Each crank of the robot's lift has an arm whose pin carries two pull rods, one on either face. Four cranks per robot make 4,000 pins a year.

From the middle plane of the crank, which is 20 mm thick with a 30 mm H7 bore:
- outer rod: 10 mm thick, centred 17 mm out;
- inner rod: 10 mm thick, centred 19 mm in.

Both rods turn on dry lined bushes of 20 mm bore, with 1.5 mm flanges toward the crank. Each pulls with up to 5.1 kN, in the same direction, and swings 26° about the pin. The pin must stay fixed in the crank. It is fitted on the bench, before the rods, and the rods must come off again with hand tools.

The two rods pull almost evenly about the crank: 5.1 kN × (19 − 17) mm leaves only 10 N·m to tilt the pin. A modest press fit is therefore enough. The 30.05 mm seat keeps at least 0.02 mm of press at the loosest end of its tolerances.

The inner rod sits 2 mm further from the crank than the outer one, and I use that for a collar of 35 × 2 mm. The pin is pushed in until the collar lands, so its position needs no measuring.

On each side runs a 19.95 mm journal with a 1.3 mm groove for a standard 20 mm circlip, 0.5 mm beyond the rod. Overall it is 56 mm long. The bushes see 5,100 / (20 × 10) = 26 MPa. They run dry, so the pin is 42CrMo4, turned, hardened and ground.

The part in OpenSCAD (millimetres):

```openscad
// Long pin.

$fn = 96;

PIN_D = 20;
RUNNING_PLAY = 0.05;
PIN_SEAT = 30;
PIN_COLLAR = [35, 2];
COUPLER_PRESS = 0.05;
PLATE_20 = 20;
PLATE_10 = 10;
LINK_GAP = 2;
CLIP_PLAY = 0.5;
CLIP_T = 1.2;
PIN_TIP = 4.5;

// A solid of revolution about Z from [radius, z] corners.
module turned(profile) {
    rotate_extrude()
        polygon(profile);
}

// How far from the middle of a crank the circlip stands, behind a link so thick.
function clip_at(link) = PLATE_20 / 2 + LINK_GAP + link + CLIP_PLAY;

// From the seat's face outward, with a DIN 471 groove.
function pin_journal(link, shift = 0) =
    let (
        journal = (PIN_D - RUNNING_PLAY) / 2,
        groove = PIN_D / 2 - 0.5,
        clip = clip_at(link) + shift,
        end = clip + PIN_TIP
    )
    [
        [journal, PLATE_20 / 2 + shift],
        [journal, clip],
        [groove, clip],
        [groove, clip + CLIP_T + 0.1],
        [journal, clip + CLIP_T + 0.1],
        [journal, end - 1],
        [journal - 1, end],
        [0, end]
    ];

press = COUPLER_PRESS;
link = PLATE_10;

seat = (PIN_SEAT + press) / 2;
half = PLATE_20 / 2;
collar = PIN_COLLAR[0];
thick = PIN_COLLAR[1];

front = pin_journal(link);
back = pin_journal(link, thick);
behind = [for (i = [len(back) - 1 : -1 : 0]) [back[i][0], -back[i][1]]];

turned(concat(
    behind,
    [
        [collar / 2, -half - thick],
        [collar / 2, -half],
        [seat, -half],
        [seat, half - 0.5],
        [seat - 0.5, half]
    ],
    front
));
```
